A 320 g steel weight lies in a pocket of a pool cleaner that is jolted about twelve times a second. This cover shuts the pocket and keeps the weight from rattling.

- Datum: the pocket's roof, midway between two tubes; s to the rear, depths downward.
- Pocket outline: a 51 mm diameter socket centred at s 28 in front, side walls about 69 mm apart at s 30 and 56 mm at s 77, rounded end at s 89.
- The weight's underside lies at 20.6 mm, the pocket's edge at 23 mm. Nothing may stand out below that edge.
- Fixing point: a boss at s 70 that ends at 13.5 mm, for one ST4.2 × 16 pan-head screw, head 8 mm across and 3.5 mm high. The weight has a 13.6 mm recess round it.
- Pool water; 50,000 a year.

Only 2.4 mm lies between the weight and the pocket's edge, and the plate takes 2.0 mm of it. A 3.5 mm screw head can't hide in it, so the plate carries a well that rises into the weight's recess. The head rests on the well's 2.4 mm floor and ends 2.7 mm inside the outer face.

The top of the well stops 0.5 mm short of the boss, so that tightening the screw presses the plate on the weight, not the well on the boss. That gap is what the weight's height leaves over the boss and the well (20.6 − 13.5 − 6.6 mm), and if each of the three strays by 0.1 mm, 0.2 mm of it is left. With a gap of only 0.1 mm, the well could meet the boss while the weight is still 0.2 mm loose and rattles. About 13.1 mm of the screw reaches into the boss.

A 2.4 mm plate would lie level with the pocket's edge, and the same scatter in weight, plate and pocket could push it out by 0.3 mm. At 2.0 mm, the plate's outer face lies 0.4 mm inside the edge, and at worst still 0.1 mm.

The outline follows the pocket with a few tenths of play. Injection moulded PP is enough for a clamped plate in pool water, and the shape draws straight, with no slides. Two shallow round marks lie beside the screw.

CAD program (build123d, mm):

```python
"""Ballast cover. Closes the pocket and clamps the weight (the ballast) against its roof; the screw's head lies in its well.
The band is the wall round the pocket. The origin is the brief's datum: y is s, and z points up, so depths are negative."""

from math import cos, radians, sin
from build123d import *

TUBE_S = 28
SOCKET_R = 25.5
BAND_R = 30
BAND_WAIST = (42, -2)  # half width and s of its widest place
BAND_END = (31, 79, 92)  # half width and s of the rear corners, s of the rear end
HOLDER_WALL = 3
BALLAST_S = 70
BALLAST = (30, 20.6)  # s of its horns' ends, and height: trims the flooded cleaner in weight and balance
BALLAST_BOSS = (9, 13.5)
COVER_PLATE = 2  # thickness: keeps its face inside the pocket's edge when weight, plate and pocket stray
COVER_GAP = 0.5  # from the well's top to the boss, so that the plate always clamps the weight first
COVER_WALL = 2.4  # the well's floor
COVER_WELL_R = 4.4
COVER_RECESS = (14, 9, 0.6)  # x, diameter and depth of the two round marks beside the screw
SCREW = (4.2, 16)  # ST4.2 x 16 pan head, with two diameters of full thread in the boss


def polar(angle, radius):
    return radius * cos(radians(angle)), radius * sin(radians(angle))


def outline(points, plane):
    """A closed polygon; a third number rounds that corner."""
    with BuildSketch(plane) as sketch:
        with BuildLine():
            Polyline(*(point[:2] for point in points), close=True)
        make_face()
        for x, y, radius in (point for point in points if len(point) == 3):
            fillet(sketch.vertices().sort_by_distance((x, y, 0))[0], radius)
    return sketch.sketch


def turned(points):
    """A solid of revolution about z, from (radius, height)."""
    with BuildPart() as part:
        revolve(outline(points, Plane.XZ), Axis.Z)
    return part.part


def band_plan(less, z):
    radius, waist, (half, corner, end) = BAND_R - less, BAND_WAIST[0] - less, BAND_END
    x, y = polar(-22, radius)
    with BuildSketch(Plane.XY.offset(z)) as sketch:
        with BuildLine():
            ThreePointArc((x, y - TUBE_S), (0, -TUBE_S - radius), (-x, y - TUBE_S))
            Polyline((-x, y - TUBE_S), (-waist, BAND_WAIST[1]), (less - half, corner - less / 2))
            ThreePointArc((less - half, corner - less / 2), (0, end - less), (half - less, corner - less / 2))
            Polyline((half - less, corner - less / 2), (waist, BAND_WAIST[1]), (x, y - TUBE_S))
        make_face()
        fillet(sketch.vertices().filter_by_position(Axis.Y, BAND_WAIST[1] - 1, BAND_WAIST[1] + 1), 25 - less)
        fillet(sketch.vertices().group_by(Axis.Y)[-1], 8 - less)
    return sketch.sketch


def ballast_plan(play, z):
    """The crescent between the band's rear end and the rear socket."""
    with BuildSketch() as sketch:
        add(band_plan(HOLDER_WALL + play, 0))
        with Locations((0, BALLAST[0])):
            Rectangle(100, 100, align=(Align.CENTER, Align.MIN), mode=Mode.INTERSECT)
        with Locations((0, TUBE_S)):
            Circle(SOCKET_R + 0.5, mode=Mode.SUBTRACT)
        fillet(sketch.vertices().group_by(Axis.Y)[0], 2.5)
    return Pos(0, 0, z) * sketch.sketch


height, well, seat = BALLAST[1], COVER_WELL_R, -BALLAST_BOSS[1] - COVER_GAP
x, d, depth = COVER_RECESS
with BuildPart() as cover:
    extrude(ballast_plan(0.15, -height), COVER_PLATE, dir=(0, 0, -1))
    with Locations((0, BALLAST_S, 0)):
        add(turned([(0, seat), (well + COVER_WALL - 0.5, seat), (well + COVER_WALL - 0.3, -height), (0, -height)]))
        add(turned([(0, seat), (SCREW[0] / 2 + 0.2, seat), (SCREW[0] / 2 + 0.2, seat - COVER_WALL), (well, seat - COVER_WALL), (well + 0.2, -height - COVER_PLATE), (0, -height - COVER_PLATE)]), mode=Mode.SUBTRACT)
    with Locations(*((side * x, BALLAST_S + 3, -height - COVER_PLATE) for side in (1, -1))):
        Cylinder(d / 2, 2 * depth, mode=Mode.SUBTRACT)

result = cover.part
```
